At the top of a pump's fixed column sits a dry ball bearing, which catches the shaft if its magnets lose power. Something must keep this bearing from climbing out of its seat.

Heights count from the column's top face, which is 53 mm across. The bearing, 37 mm outside and 7 mm high, lies flush with that face, on a shoulder of 33 mm bore. Inside 33 mm everything must stay free: the inner ring turns there, and purge nitrogen rises past the 24.7 mm shaft. Four M3 threads, 6 mm deep, lie on a 45 mm circle.

The rotor spins all round this place. Its bore is 55 mm, and the shaft's head, 38 mm across, begins 7 mm up. In a landing they shift by up to 0.2 mm. Take the rotor's whole weight, 17 N, as the upward push. It is vacuum with nitrogen, at up to 120 °C. One per pump, 1,000 pumps a year.

A flat ring over the bearing's outer edge is enough. It is turned from stainless 304 tube and drilled, and needs no plating in the purge gas.

Its bore is 33 mm, the same as the shoulder under the bearing. It laps the outer ring by 2 mm and leaves the inner ring and the nitrogen's way free. The outside is 53 mm, flush with the column. That keeps 1 mm to the rotor, or 0.8 mm in a landing.

The push is 17 / 4 = 4 N on each screw, so strength does not set the thickness. At 3 mm the ring stays 4 mm below the shaft's head. The screw heads rise another 3 mm, but they reach inward only to a circle of 45 − 5.5 = 39.5 mm, outside the 38 mm head.

The four holes are 3.4 mm, clear of the M3 threads, and the ring's edges are broken by 0.3 mm.

The part in build123d (millimetres):

```python
"""Retainer."""

from collections import namedtuple
from math import cos, radians, sin
from build123d import *

Bolts = namedtuple("Bolts", "m r n start")
RETAINER_BOLTS = Bolts(3, 22.5, 4, 45)
CLEARANCE = {3: 3.4, 4: 4.5, 5: 5.5, 6: 6.6}
NOSE_D = 53
RETAINER_T = 3
RETAINER_BORE = 33
UP = (Align.CENTER, Align.CENTER, Align.MIN)


def polar(r, angle, z=0):
    return r * cos(radians(angle)), r * sin(radians(angle)), z


def circle_of(bolts, z=0):
    return [polar(bolts.r, bolts.start + 360 / bolts.n * i, z) for i in range(bolts.n)]


def make_ring(bore, outside, height, edge=0):
    with BuildPart() as p:
        Cylinder(outside / 2, height, align=UP)
        Hole(bore / 2)
        if edge:
            chamfer(p.edges().filter_by(GeomType.CIRCLE), edge)
    return p.part


bore = RETAINER_BORE
outside = NOSE_D
height = RETAINER_T
bolts = RETAINER_BOLTS

with BuildPart() as p:
    add(make_ring(bore, outside, height, 0.3))
    with Locations(circle_of(bolts)):
        Hole(CLEARANCE[bolts.m] / 2)

result = p.part
```
